- Last pinion of a servo's gear train; it drives the output wheel. 30,000 a year.
- Datum: the face where it meets its own driven wheel, z toward the output wheel.
- Output wheel: 37 teeth, module 0.4, 20 degrees, profile shift -0.3, hardened, axis 10.0 mm away, teeth from z 0.4 to 3.8.
- Driven wheel: 4.00 mm bore, z 0 to -1.8. The two turn as one.
- It runs on a fixed, hardened 2 mm pin, greased.
- A fixed thrust face lies at z -2.25 and another gear's end at z 3.8. End play: 0.25 mm.
- Torque 0.26 N m at stall, friction included; up to about 200 rpm, back and forth.

A 10.0 mm centre distance at module 0.4 means 50 teeth in all, so this pinion has 13. A profile shift of +0.3 matches the wheel's -0.3 and avoids undercut, which at 13 teeth starts below about +0.24.

The stall torque on a 2.6 mm pitch radius is 100 N on the teeth. I use 16MnCr5, turned, hobbed and case-hardened, for hard flanks over a tough core. The root is 4.44 mm across and the bore 2.02 mm, which leaves 1.2 mm of wall and a running fit on the pin.

Teeth run the full 3.8 mm, so the driven wheel clears the output wheel by 0.4 mm. A 4.02 mm spigot presses into the 4.00 mm bore. It is 2.0 mm long, so it stands 0.2 mm proud as the thrust face and leaves the 0.25 mm of end play.

CAD program (OpenSCAD, mm):

```openscad
// Pinion 3.

$fn = 96;

// Gear
module_size = 0.4;
teeth = 13;
shift = 0.3;
tip_d = 6.2;
pressure_angle = 20;
backlash = 0.02;

gear_bore = 2.02;  // reamed running bore
press = 0.02;      // interference
edge = 0.1;
wheel_3_t = 1.8;
wheel_3_bore = 4;
pinion_3_l = 3.8;
thrust_h = 0.2;

length = pinion_3_l;
spigot_d = wheel_3_bore;
spigot_l = wheel_3_t + thrust_h;

flank_steps = 12;
root_steps = 4;
eps = 0.01;

function polar(radius, angle) = radius * [cos(angle), sin(angle)];

// Involute function, in degrees
function inv(angle) = tan(angle) * 180 / PI - angle;

// The outline of an involute gear, one tooth centred on +x.
module toothed() {
    pitch_r = module_size * teeth / 2;
    base_r = pitch_r * cos(pressure_angle);
    tip_r = tip_d / 2;
    root_r = pitch_r + module_size * (shift - 1.25);
    thickness = module_size * (PI / 2 + 2 * shift * tan(pressure_angle)) - backlash;

    function half_angle(radius) =
        thickness / (2 * pitch_r) * 180 / PI
        + inv(pressure_angle) - inv(acos(min(base_r / radius, 1)));

    foot_r = max(base_r, root_r);
    radii = [for (k = [0:flank_steps]) foot_r + (tip_r - foot_r) * pow(k / flank_steps, 1.5)];
    step = 360 / teeth;
    foot_a = half_angle(foot_r);

    tooth = concat(
        [for (k = [0:flank_steps]) polar(radii[k], -half_angle(radii[k]))],
        [polar(tip_r, 0)],
        [for (k = [flank_steps:-1:0]) polar(radii[k], half_angle(radii[k]))],
        [for (k = [0:root_steps]) polar(root_r, foot_a + (step - 2 * foot_a) * k / root_steps)]
    );

    polygon([
        for (k = [0:teeth - 1], p = tooth)
            let (a = k * step)
            [p.x * cos(a) - p.y * sin(a), p.x * sin(a) + p.y * cos(a)]
    ]);
}

module spigot() {
    r = (spigot_d + press) / 2;
    rotate_extrude()
        polygon([
            [0, -spigot_l],
            [r - edge, -spigot_l],
            [r, -spigot_l + edge],
            [r, eps],
            [0, eps]
        ]);
}

difference() {
    union() {
        linear_extrude(length) toothed();
        spigot();
    }
    translate([0, 0, -spigot_l - eps])
        cylinder(d = gear_bore, h = spigot_l + length + 2 * eps);
}
```
